This upright carries one end of a tilting head and its hand drive. Positions are (rearward, up) in mm from the tilt axis; depths are from the inner face. Each circle's four holes stand at 45 degrees to the vertical before any turn, and a turn tips the top forward.

- Pivot housing at (0, 0): 54 mm pilot, 84 mm rim, four M6 on a 70 circle.
- Worm box, 144 mm long, at (126.4, -167.7): 80 mm pilot, four M8 on a 95 circle, turned 21 degrees. Its 48 mm input neck passes over the rear edge, its axis 58 mm out.
- Stop bush at (71.6, -76.8): 32 mm boss, four M8 on a 52 circle, also turned 21 degrees.
- M6 for cross rods at (150, -363) and (245, -321), and for a bracket at (112.9, -312.4) and (106, -351.8).
- Foot: 40 mm tube, top at -393, flat from -110 to 330 rearward; its sides lie 3 mm inside the inner face and 37 mm outside.
- A toothed sector swings 11 mm inside.
- Gear centres between the first two pilots must hold 210 mm.
- Loads: 720 N m of tilt; 21 kN on the stop bush.
- 300 a year, indoors.

The load wants stiffness sideways, but the sector leaves no room inside. So the plate is 5 mm steel with both long edges folded outward to 24 mm. The worm box's neck begins 34 mm out and clears the rear fold.

The plate leans 21 degrees, as the worm box does, so the box lies between the folds with 5 mm left at the rear. A 45 mm nose surrounds the housing's 42 mm radius.

Laser cutting gives the outline and screw holes. The 54 and 80 mm pilots are bored afterwards from one zero, because they set the gear centres. The bush's hole gets 0.3 mm of room and stays as cut.

About 50 mm of web stands between bush and worm box, where 21 kN bends it. That stress is estimated above the yield of S235, so the plate is S355. It is welded to the foot, then painted with the two bored pilots, the screw seats and the faces that parts are screwed against masked: housing and worm box have only 0.06 mm of room in their pilots, which paint would fill, and paint clamped under a head or a part creeps and slackens such short screws.

The model, in OpenSCAD:

```openscad
// Right side plate.

$fn = 96;

AXIS_Z = 433;  // tilt axis above the floor
CLEARANCE_6 = 6.6;
CLEARANCE_8 = 9;
FOOT = 40;
PLATE_T = 5;
PLATE_BEND = 5;
PLATE_FLANGE = 24;
PLATE_LEAN = 21;
PLATE_NOSE = 45;
PLATE_FRONT = -56;  // folded edges, square to the lean, from the tilt axis
PLATE_REAR = 140;
PLATE_FRONT_TOP = -8;
PLATE_REAR_TOP = 3;
RODS = [[150, 70], [245, 112]];
PILOT_ROOM = 0.3;  // added to a laser-cut hole that takes a pilot
HOUSING_PILOT = 54;
HOUSING_PCD = 70;
MODULE = 3;
SECTOR_TEETH = 120;
TILT_TEETH = 20;
TILT_MESH = -53;  // pinion and stop pin lie on these rays from the tilt axis
STOP_ANGLE = -47;
TILT_CENTRES = MODULE * (SECTOR_TEETH + TILT_TEETH) / 2;
WORM_BOX_PILOT = 80;
WORM_BOX_PCD = 95;
STOP_R = 105;
STOP_PCD = 52;
STOP_BOSS_D = 32;
STATION_AT = [137, 96];  // the bracket's emergency stop, rearward of the tilt axis and above the floor
STATION_RISE = 10;  // its button faces the front, and this many degrees upward
BRACKET_HOLES = [[28, -20], [28, 20]];
eps = 0.01;

function polar(r, angle) = [r * cos(angle), r * sin(angle)];

function circle_of(diameter, count, start = 0) =
    [for (k = [0 : count - 1]) polar(diameter / 2, start + 360 * k / count)];

// A point of a side plate, measured square to and along its folded edges.
function leaning(across, along) =
    [across * cos(PLATE_LEAN) - along * sin(PLATE_LEAN),
     across * sin(PLATE_LEAN) + along * cos(PLATE_LEAN)];

// How far down a folded edge meets the foot.
function on_foot(across) = (FOOT - AXIS_Z - across * sin(PLATE_LEAN)) / cos(PLATE_LEAN);

// The angle at which a line from a point touches a circle about the origin.
function touching(point, radius, side) =
    atan2(point[1], point[0]) + side * acos(radius / norm(point));

HOUSING_HOLES = circle_of(HOUSING_PCD, 4, 45);
ROD_HOLES = [for (rod = RODS) [rod[0], rod[1] - AXIS_Z]];
TILT_PINION_AT = polar(TILT_CENTRES, TILT_MESH);
STOP_HOLE = polar(STOP_R, STOP_ANGLE);
WORM_BOX_HOLES = circle_of(WORM_BOX_PCD, 4, 45);
STOP_SCREWS = circle_of(STOP_PCD, 4, 45);

fold = PLATE_BEND + PLATE_T;
front = PLATE_FRONT + fold;
rear = PLATE_REAR - fold;
front_top = leaning(front, PLATE_FRONT_TOP);
rear_top = leaning(rear, PLATE_REAR_TOP);

module holes(d, places) {
    for (place = places)
        translate(place) circle(d = d);
}

module outline() {
    start = touching(rear_top, PLATE_NOSE, 1);
    end = touching(front_top, PLATE_NOSE, -1) + 360;
    steps = 48;
    nose = [for (i = [0 : steps]) polar(PLATE_NOSE, start + (end - start) * i / steps)];
    polygon(concat(nose, [
        front_top,
        leaning(front, on_foot(PLATE_FRONT)),
        leaning(front + fold, on_foot(front + fold)),
        leaning(rear, on_foot(rear)),
        rear_top
    ]));
}

module web() {
    linear_extrude(PLATE_T)
        difference() {
            outline();
            holes(CLEARANCE_6, concat(HOUSING_HOLES, ROD_HOLES));
            circle(d = HOUSING_PILOT);
            // worm box
            translate(TILT_PINION_AT) rotate(PLATE_LEAN) {
                circle(d = WORM_BOX_PILOT);
                holes(CLEARANCE_8, WORM_BOX_HOLES);
            }
            // stop bush
            translate(STOP_HOLE) rotate(PLATE_LEAN) {
                circle(d = STOP_BOSS_D + PILOT_ROOM);
                holes(CLEARANCE_8, STOP_SCREWS);
            }
            // emergency stop bracket
            translate([STATION_AT[0], STATION_AT[1] - AXIS_Z]) rotate(180 - STATION_RISE)
                holes(CLEARANCE_6, BRACKET_HOLES);
        }
}

// Section of a folded edge: the bend, the flange and a sliver that runs into the web.
module fold_profile() {
    intersection() {
        translate([fold, fold])
            difference() {
                circle(fold);
                circle(PLATE_BEND);
            }
        square(fold);
    }
    translate([0, fold]) square([PLATE_T, PLATE_FLANGE - fold]);
    translate([fold, 0]) square([eps, PLATE_T]);
}

module folded_edge(across, inward, bottom, top) {
    rotate(PLATE_LEAN)
        translate([across, top, 0])
            mirror([inward < 0 ? 1 : 0, 0, 0])
                rotate([90, 0, 0])
                    difference() {
                        linear_extrude(top - bottom) fold_profile();
                        // rounded upper tip
                        difference() {
                            translate([-eps, PLATE_FLANGE - fold, -eps])
                                cube([PLATE_T + 2 * eps, fold + eps, fold + eps]);
                            translate([-1, PLATE_FLANGE - fold, fold])
                                rotate([0, 90, 0]) cylinder(r = fold, h = PLATE_T + 2);
                        }
                    }
}

union() {
    web();
    folded_edge(PLATE_FRONT, 1, on_foot(PLATE_FRONT), PLATE_FRONT_TOP);
    folded_edge(PLATE_REAR, -1, on_foot(rear), PLATE_REAR_TOP);
}
```
